- A pipette's ejector button swings to left or right on this part, which must turn with the button and keep it from lifting off.
- Datum: the button's underside. Above it the button has a plastic hub, 9.7 mm across at the foot and domed to 5.6 mm high.
- Below it, from 0.1 to 7.5 mm down, is the pusher's bearing, with a bore of 3.66 mm at the bottom and 3.80 mm at the top.
- An M2 × 4 screw with a 4.6 mm flange head comes from below and retains the assembly. It must be tight while the button still swings freely.
- Detent springs lift the button with 6 to 8 N.
- A thumb may press with 45 N, 14 mm from the swivel axis.
- The pipette is steamed at 121 °C and wiped with ethanol. 20,000 are made each year, with one such pivot in each.

The 45 N thumb load sits 14 mm off the axis, so the pivot is bent far more than it is pressed. At 3.5 mm across, 45 × 14 / 4.21 mm³ = 150 MPa where it leaves the button. Hard-drawn stainless 303 carries that, bears the steam and cuts cleanly. The pin is turned from bar in one chucking, and the drawn surface serves as the bearing.

- **Lower length:** 7.6 mm below the button, 0.1 mm past the bearing. The screw's head tightens against the pin's end and not against the pusher, so the button stays free.
- **Upper length:** 4.2 mm, knurled, with the plastic hub moulded round it. The knurl stops it turning, and a neck 2.9 mm across and 0.7 mm wide stops the hub pulling off.
- **Thread:** M2, tapped 4.8 mm deep so that the 4 mm screw cannot bottom. The drilled hole ends 6.5 mm up, which leaves solid metal at the button's underside, where bending is worst.
- **Lower edge:** a 0.2 mm chamfer leads into the bearing.

CAD program (build123d, mm):

```python
"""Pivot pin. Knurled where the ejector button is moulded on, and tapped for the pivot screw.

z runs up from the pin's lower end; the button's underside is at z = 7.6.
"""

from build123d import *

CLIP_GROOVE = 0.7
PIVOT_D, PIVOT_L, PIVOT_GRIP, PIVOT_SCREW = 3.5, 7.6, 4.2, (2, 4, 4.6, 1.3)
PIVOT_NECK, TAP_PITCH, TAP_L = (2.9, 2.4), 0.4, 4.8  # the neck, by diameter and height, keys the pin in the button
LOW = (Align.CENTER, Align.CENTER, Align.MIN)


def clip_groove(diameter, z, width=CLIP_GROOVE):
    with BuildSketch(Plane.XZ) as groove:
        with Locations((diameter / 2, z)):
            Rectangle(2, width, align=Align.MIN)
    return groove.sketch


tap, drill = PIVOT_SCREW[0] / 2, (PIVOT_SCREW[0] - TAP_PITCH) / 2
with BuildPart() as part:
    Cylinder(PIVOT_D / 2, PIVOT_L + PIVOT_GRIP, align=LOW)
    chamfer(edges().sort_by(Axis.Z)[0], 0.2)
    revolve(clip_groove(PIVOT_NECK[0], PIVOT_L + PIVOT_NECK[1]), Axis.Z, mode=Mode.SUBTRACT)
    with BuildSketch(Plane.XZ):
        Polygon((0, 0), (tap, 0), (tap, TAP_L), (drill, TAP_L), (drill, TAP_L + 1.2), (0, TAP_L + 1.7), align=None)
    revolve(axis=Axis.Z, mode=Mode.SUBTRACT)

result = part.part
```
